- Carries one 2.5-inch drive in a small cage inside a server. It must come out forward by hand, without tools.
- Datum: cage's front edge and the sled's mid-height.
- Cage walls: 1.0 thick, inner faces 85 apart. Each has a window 8 long and 10.6 high, centred 9 behind the edge.
- Guides on the walls: 10.4 apart in height, standing 1.5 in, from 22.5 to 92.5 behind the edge.
- Drive: 69.85 wide, 100.5 long, up to 9.5 high. Plug end forward, 3 behind the edge. M3 threads in its base 61.72 apart, 14 and 90.6 from the plug end.
- Next sled: 18 above or below.
- Free length ahead of the cage: 133.
- 12,000 a year; warm, dry air.

Tool-free release suggests latches that are part of the sled, so I mould it in PC-ABS V0. At 12,000 a year one mould replaces a bent tray with separate springs.

Two side walls, 1.7 thick and 10 high, slide between the guides with 0.4 play. The 2 mm floor joins them only up to 27 behind the front edge. Beyond that they are free arms. Each carries a barb that sits in the cage's window, a shoulder that stops on the cage's edge, and a tab 11.5 ahead to pinch.

The barb enters the wall's line by 0.75, some 20 mm from the arm's root. The strain is 1.5 × 1.7 × 0.75 / 20² = 0.5%, low enough to repeat for years.

The floor has four 3.4 holes for the drive's screws and a 48 x 76 opening under the drive. The sled is 118.5 long over its tabs, so it leaves the cage within the 133 available.

CAD program (FreeCAD, mm):

```python
"""Sled. For a 2.5 inch drive, about the cage's front edge. Barbs on two spring arms sit in the cage's windows.

Drawn upside down: the floor is on top here, and under the drive in use.
"""

import math

import FreeCAD as App
import Part
from FreeCAD import Vector

THIN = 1.0
SMALL_HOLES = [(s * 30.86, y) for s in (-1, 1) for y in (14, 90.6)]  # SFF-8201, from the plug's end
DRAFT = 0.5
SSD_HALF = 43.5
SLED_H = 10
BARB_Y = -9


def inset(points, d):
    """The corners of a counter-clockwise polygon, with every side moved inwards by d."""
    moved = []
    for i, (px, py) in enumerate(points):
        (ax, ay), (bx, by) = points[i - 1], points[(i + 1) % len(points)]
        l1, l2 = math.hypot(px - ax, py - ay), math.hypot(bx - px, by - py)
        n1 = ((ay - py) / l1, (px - ax) / l1)
        n2 = ((py - by) / l2, (bx - px) / l2)
        k = d / (1 + n1[0] * n2[0] + n1[1] * n2[1])
        moved.append((px + k * (n1[0] + n2[0]), py + k * (n1[1] + n2[1])))
    return moved


def flat(points):
    return Part.Face(Part.makePolygon([Vector(*q) for q in points + points[:1]]))


x, wall, floor, rear = SSD_HALF - THIN - 0.25, 1.7, 2, -106
arm = [(x, rear), (x, BARB_Y - 3), (x + 1, BARB_Y + 2), (x + 1, BARB_Y + 3.8), (x, BARB_Y + 3.8), (x, 0.1), (x + 1.2, 0.1), (x + 1.2, 2),
       (x - 1.5, 11.5), (x - 4, 11), (x - wall, 1), (x - wall, rear)]


def patch(u0, u1, v0, v1, r=0):
    body = Part.makeBox(u1 - u0, v1 - v0, floor, Vector(u0, v0, SLED_H / 2 - floor))
    return body.makeFillet(r, [e for e in body.Edges if e.BoundBox.ZLength > floor / 2]) if r else body


# the arms narrow downwards, with sharp corners and flat sides
upper = [(u, v, SLED_H / 2) for u, v in arm]
lower = [(u, v, -SLED_H / 2) for u, v in inset(arm, SLED_H * math.tan(math.radians(DRAFT)))]
sides = [flat([upper[i - 1], upper[i], lower[i], lower[i - 1]]) for i in range(len(arm))]
shell = Part.makeShell([flat(upper), flat(lower)] + sides)
right = Part.makeSolid(shell)
left = right.mirror(Vector(0, 0, 0), Vector(1, 0, 0))

# floor
plate = (
    patch(0.5 - x, x - 0.5, rear - 1, -27)
    .fuse(patch(-36, 36, -35, -10, 3))
    .cut(patch(-24, 24, -96, -20, 5))
)
for u, v in SMALL_HOLES:
    plate = plate.cut(Part.makeCylinder(3.4 / 2, floor, Vector(u, -3 - v, SLED_H / 2 - floor)))


def under_floor(e):
    """The edges where the arms' inner and rear faces meet the underside of the floor."""
    c = e.CenterOfMass
    return abs(c.z - (SLED_H / 2 - floor)) < 0.01 and x - 2 < abs(c.x) < x - 0.6


sled = right.multiFuse([left, plate]).removeSplitter()
result = sled.makeFillet(floor / 2, [e for e in sled.Edges if under_floor(e)])
Part.show(result)
```
